An electronics shelf in our cleaning robot is fixed along its rear edge, and its front corners need propping off the floor plate. We use two props a machine, 400 a year.

The floor plate is 4 mm thick with its top at z 285. The shelf is 3 mm thick with its underside at z 540. Each has a 6.6 mm hole on the same upright axis. Both ends must be fixed from outside, from below the floor and from above the shelf.

The shelf and its units weigh only a few kilograms, but a technician may lean on a corner with 300 N. Cables, the cover and a fan beside the foot of one prop leave a free space 26 mm across around the axis. The bay is ventilated and sometimes damp.

The prop is a plain column, 255 mm long, between floor and shelf. I saw it from 16 mm round bar in 6061 aluminium, face both ends in the lathe and tap them M6. Facing sets the length and makes the ends square, so the shelf sits level. Aluminium needs no coating here.

Strength does not set the diameter. Treated as pinned at both ends, the post would buckle at about π² × 69,000 × 3,217 / 255² = 34 kN, against 300 N. The 16 mm leaves 5 mm of wall round the thread and a broad seat over the 6.6 mm holes, while staying well inside the 26 mm space.

The threads are 16 mm deep. An M6 × 16 screw enters 12 mm through the floor and 13 mm through the shelf, so neither bottoms. The ends have 0.5 mm chamfers.

The part in CadQuery (millimetres):

```python
"""Shelf post. Its lower end is at z = 0 here, and at z 285 in the machine, on top of the floor plate."""

import cadquery as cq

FLOOR = 285
SHEET = 3
SHELF = 543

d = 16
length = SHELF - SHEET - FLOOR
thread = 6
depth = 16
edge = 0.5

result = (
    cq.Workplane("XY")
    .circle(d / 2)
    .extrude(length)
    .edges("%CIRCLE")
    .chamfer(edge)
    .faces(">Z")
    .workplane()
    .hole(thread, depth)
    .faces("<Z")
    .workplane()
    .hole(thread, depth)
)
```
